This is the right side wall of a dredger's auger hood, and it also carries the auger's chain drive; 60 a year. From the auger's axis, rearward and up in mm, the hood's shell has an outside radius of 204 about (-46, 49), with a roof that falls rearward at 30 degrees from (-51, 210). Outside, a chain case is welded on, with corners of 12 radius about (-90, -85), (48, -85), (258, 215), (157, 314) and (-90, 37). The auger's bearing housing has an 80 spigot and six M8 screws on a 96 circle. The motor sits 246.8 away at 52 degrees on a plate that slides 1 in and 9 out along that line, with a 44 hub passing through, an O-ring groove of 74 inside diameter round it, and M10 screws at ±45 along and ±50 across. The chain pulls up to 6.6 kN. The 244 auger must lead at axis height. Silt and stones inside, oil outside.

One plate holds both ends of the chain drive, so the chain's pull stays within it. I cut it by laser from 9.53 mm S355, which gives the M10 screws a thread nearly as long as their diameter.

The outline joins two shapes. The hood side follows a radius of 210 mm, 6 mm outside the shell, and the case side stands 4 mm outside the case walls; both ledges take a fillet weld. Along the front 70 mm of the roof the plate's edge is flush with the shell and leaves no ledge, so there the fillet goes inside the hood. At axis height the front edge lies 108 mm ahead, so the auger leads by 14 mm.

The housing's spigot enters an 80.4 mm hole, with six 9 mm holes round it. The motor's hub passes through a slot 48 mm wide and 58 mm long, placed so that it keeps 2 mm round the hub at both ends of the slide and never reaches the O-ring's groove. The four M10 holes are tapped in a jig. The rim is chamfered 0.3 mm on both faces, since hands meet it.

The part in CadQuery (millimetres):

```python
"""Drive plate."""

from math import acos, atan2, cos, degrees, radians, sin
import cadquery as cq


def polar(radius, angle):
    return cq.Vector(radius * cos(radians(angle)), radius * sin(radians(angle)))


def bearing_of(step):
    return degrees(atan2(step.y, step.x))


T10 = 9.53
EDGE_BREAK = 0.3  # on the cut edges that a hand meets
CLEARANCE = {3: 3.4, 4: 4.5, 5: 5.5, 6: 6.6, 8: 9, 10: 11, 12: 13.5, 14: 15.5, 20: 22}
NOSE, ROOF_SLOPE = cq.Vector(-51, 210), -30
CHIN, CHIN_R = cq.Vector(19, -28), 130
TROUGH = cq.Vector(-46, 49)
PLATE_R = 210
HOUSING_PILOT = 80
HOUSING_SCREWS = [polar(48, 60 * k) for k in range(6)]
MOTOR_ANGLE, TAKE_UP = 52, (1, 9)  # the motor's plate slides so far in and out: enough for a chain worn by 2 per cent
MOTOR = polar(246.8, MOTOR_ANGLE)  # leaves the chain 1 slack
PLATE_SCREWS = [(u, v) for u in (-45, 45) for v in (-50, 50)]
HUB_WAY = 48
CASE_R = 12
RIM_LIP = 3
CASE = [(-90, -85), (48, -85), (258, 215), (157, 314), (-90, 37)]

ROOF_WAY = polar(1, ROOF_SLOPE)


def hood_side():
    front = NOSE - CHIN
    touch = CHIN + polar(CHIN_R, bearing_of(front) + degrees(acos(CHIN_R / front.Length)))
    roof_end = NOSE + ROOF_WAY * 400
    disc = (
        cq.Workplane(cq.Plane(origin=TROUGH, xDir=(0, 1, 0), normal=(0, 0, 1)))
        .circle(PLATE_R)
        .extrude(T10)
    )
    return (
        cq.Workplane("XY")
        .moveTo(NOSE.x, NOSE.y)
        .lineTo(touch.x, touch.y)
        .threePointArc(CHIN + polar(CHIN_R, 225), CHIN + cq.Vector(0, -CHIN_R))
        .lineTo(CHIN.x + 300, CHIN.y - CHIN_R)
        .lineTo(roof_end.x, roof_end.y)
        .close()
        .extrude(T10)
        .intersect(disc)
    )


case_side = (
    cq.Workplane("XY")
    .polyline(CASE)
    .close()
    .offset2D(CASE_R + RIM_LIP + 1)
    .extrude(T10)
)

plate = hood_side().union(case_side).faces("|Z").edges().chamfer(EDGE_BREAK)

# Housing pilot and screws
pilot = cq.Workplane("XY").circle(HOUSING_PILOT / 2 + 0.2).extrude(T10)
housing_screws = (
    cq.Workplane("XY").pushPoints(HOUSING_SCREWS).circle(CLEARANCE[8] / 2).extrude(T10)
)

# Motor hub slot and plate screws
motor_plane = cq.Plane(origin=MOTOR, xDir=polar(1, MOTOR_ANGLE), normal=(0, 0, 1))
hub_slot = (
    cq.Workplane(motor_plane)
    .center((TAKE_UP[1] - TAKE_UP[0]) / 2, 0)
    .slot2D(sum(TAKE_UP) + HUB_WAY, HUB_WAY)
    .extrude(T10)
)
plate_screws = cq.Workplane(motor_plane).pushPoints(PLATE_SCREWS).circle(5).extrude(T10)

result = plate.cut(pilot).cut(housing_screws).cut(hub_slot).cut(plate_screws)
```
